- Forms the visible floor of an open slot round a robot, just under a laser scanner's beam. It should look dark, hide the deck below, and press down the front cover's flange.
- Datum: the robot's axis; front is −y. The liner lies on the flange's top, 3 mm above the deck; spacers fill that gap at the rear.
- Already standing when it is lowered into place: four posts 30 mm across on a radius of 185 mm, at 0, 62, 118 and 180° from the left side; two ducts 45 mm across at (±122, 133); the scanner, 78 mm across, at (0, −155).
- The deck has eight M4 threads, evenly spaced on a radius of 213 mm, the first at 22.5°.
- The front flange's inner edge has a radius of 205 mm.
- It carries only its own weight and a wiping hand.
- 300 a year.

This is a flat disc with holes, lightly loaded, so 2 mm sheet is enough. Dark ABS needs no paint to look right, and a steel-rule die cuts the outline and all fifteen holes in one stroke.

The disc is 440 mm across. It overlaps the front flange by 15 mm and leaves 4.75 mm of material outside the screw holes.

Everything that passes through is already in place, so the holes must be closed rings that drop over it: 31 mm for the posts, 46 mm for the ducts and 80 mm for the scanner. That is 0.5 to 1 mm of play all round, enough to lower the disc over seven upright pieces at once, and small enough to hide the deck.

Eight 4.5 mm holes take the M4 screws. The front four clamp the cover's flange under the disc, and the rear four only hold the disc on its spacers.

The model, in OpenSCAD:

```openscad
// Lower liner.

$fn = 96;

LINER_T = 2;
LOWER_LINER_D = 440;
CLEAR_M4 = 4.5;
SLOT_POST_D = 30;
DUCTS = [for (side = [1, -1]) [side * 122, 133]];
DUCT_D = 45;
LIDAR_AT = [0, -155];
LIDAR_D = 78;

function polar(r, angle) = [r * cos(angle), r * sin(angle)];

SLOT_POSTS = [for (a = [0, 62, 118, 180]) polar(185, a)]; // the forward half circle stays free for the lidar
DRUM_SCREWS = [for (k = [0:7]) polar(213, 22.5 + 360 * k / 8)];

module holes(d, points) {
    for (p = points)
        translate(p) circle(d = d);
}

module liner() {
    linear_extrude(LINER_T)
        difference() {
            circle(d = LOWER_LINER_D, $fn = 360);
            holes(SLOT_POST_D + 1, SLOT_POSTS);
            holes(DUCT_D + 1, DUCTS);
            holes(LIDAR_D + 2, [LIDAR_AT]);
            holes(CLEAR_M4, DRUM_SCREWS);
        }
}

liner();
```
